This shaft joins motor, gear input and brake in a compact robot joint. Positions run from the gear-side face of the locating bearing, positive towards the brake.

- Locating bearing, 10 × 19 × 5 mm: 0 to 5. Its housing boss is 24 mm across and ends at 5.
- Second bearing, 8 × 16 × 5 mm, in a housing bore without a shoulder: 13.2 to 18.2.
- Motor rotor, bore 26 mm, bonded: 0.2 to 12.2, so it surrounds the boss.
- Gear input, bore 8 mm: -15.7 to -4.6, with two M3 set screws at -13.4, 90° apart.
- Lip seals: on 10 mm at -3.2 to -0.2, on 6 mm at -25.6 to -23.6.
- Brake hub, bore 8 mm with a flat 3.5 mm off the axis: 18.7 to 25.2.
- A 3 mm rod passes right through, turning separately.
- Torque to 0.45 N m, speed to 3,600 rpm, in grease at the gear end.
- 35 a year.

The awkward neighbour is the rotor, which overlaps the locating bearing. The shaft therefore carries it on a solid 26 mm disc just behind that bearing. The disc holds the rear part of the rotor's bore, and the front part reaches forward over the boss. A 28 mm lip, 0.6 mm thick, stops the rotor at the right depth.

Everything else is a row of steps, turned from C45 bar. The step from 8 to 10 mm backs the gear input, and a circlip groove holds it on the other side. Two flats take its set screws, so their burrs cannot jam the bore, and a third drives the brake.

A 4 mm bore gives the rod 0.5 mm all round. At the flats 1.5 mm of wall remains, where 0.45 N m makes less than 10 MPa of shear. The diameter is set by the bearings and hubs, not by strength.

The model, in CadQuery:

```python
"""Motor shaft. z runs towards the brake, and the brief's zero, the gear-side face of the locating bearing, lies at z = 10.8."""

import cadquery as cq

LEAD_IN = 0.5
FIT = 0.03  # clearance of a pilot, off the shaft
K5 = 0.005
NOSE_SEAL, NOSE_END = (6, 12, 2), -16.5  # the seal on the shaft's nose keeps the grease out of the bore that leads to the brake
WAVE_END = -4.9
WAVE_TOP = 6.2
WAVE_BORE = 8
CLIP_GROOVE = 7.6
CLIP_SLOT = 0.9
FRONT_BEARING, FRONT_BEARING_Z = (10, 19, 5), 10.8  # 6800; it alone locates the rotor
REAR_BEARING, REAR_BEARING_Z = (8, 16, 5), 24  # 688, in a bore without a shoulder
SHAFT_BORE, SHAFT_END, SHAFT_TOP = 4, -7.5, 36
SHAFT_FLAT, WAVE_FLAT_Z = 3.5, -0.3  # flats for the set screws and the brake's hub
JOINT_MOTOR = dict(outer=50, inner=35, bore=26, stack=8, turn=4, rim=1.6)
STACK_Z = 13
SHIELD_TOP = 29
JOINT_BRAKE = dict(d=39, height=14, eye=17, pcd=32, screw=2.5, disc=26.5, hub=(0.5, 7))
BRAKE_BORE = 8


def flat(angle, low, high, at=SHAFT_FLAT):
    """A flat on a shaft, between those heights and that far from its axis."""
    return (
        cq.Workplane("XY")
        .box(2, WAVE_BORE, high - low, centered=(False, True, False))
        .translate((at, 0, low))
        .rotate((0, 0, 0), (0, 0, 1), angle)
    )


def section(*corners):
    """Half of a turned section, from (diameter, z) corners; a third number chamfers that corner."""
    points = []
    for before, (d, z, *edge), after in zip(corners[-1:] + corners, corners, corners[1:] + corners):
        here = cq.Vector(d / 2, z)
        points += [here + (cq.Vector(n[0] / 2, n[1]) - here).normalized() * edge[0] for n in (before, after)] if edge else [here]
    return cq.Workplane("XZ").polyline(points).close()


WAVE_SET_ANGLES = (0, -90)
BRAKE_FLAT_Z = SHIELD_TOP + JOINT_BRAKE["hub"][0]

hub, front, rear, brake = WAVE_BORE - FIT, FRONT_BEARING[0] + K5, REAR_BEARING[0] + K5, BRAKE_BORE - FIT
seat, shoulder, high = JOINT_MOTOR["bore"] - FIT, FRONT_BEARING_Z + FRONT_BEARING[2], STACK_Z + JOINT_MOTOR["stack"] + 2
shaft = section(
    (SHAFT_BORE, NOSE_END), (NOSE_SEAL[0] - 0.8, NOSE_END), (NOSE_SEAL[0], NOSE_END + 1.5), (NOSE_SEAL[0], SHAFT_END),
    (hub, SHAFT_END, 0.3), (hub, WAVE_END - CLIP_SLOT), (CLIP_GROOVE, WAVE_END - CLIP_SLOT), (CLIP_GROOVE, WAVE_END), (hub, WAVE_END), (hub, WAVE_TOP),
    (front, WAVE_TOP, 0.3), (front, shoulder), (12, shoulder), (12, shoulder + 0.5), (seat, shoulder + 0.5, LEAD_IN), (seat, high), (28, high), (28, high + 0.6), (10, high + 0.6),
    (10, REAR_BEARING_Z), (rear, REAR_BEARING_Z), (rear, SHIELD_TOP), (brake, SHIELD_TOP + 0.3), (brake, SHAFT_TOP, 0.3), (SHAFT_BORE, SHAFT_TOP),
).revolve(360, (0, 0, 0), (0, 1, 0))
for angle in WAVE_SET_ANGLES:
    shaft = shaft.cut(flat(angle, SHAFT_END, WAVE_FLAT_Z))
shaft = shaft.cut(flat(0, BRAKE_FLAT_Z, SHAFT_TOP))

result = shaft
```
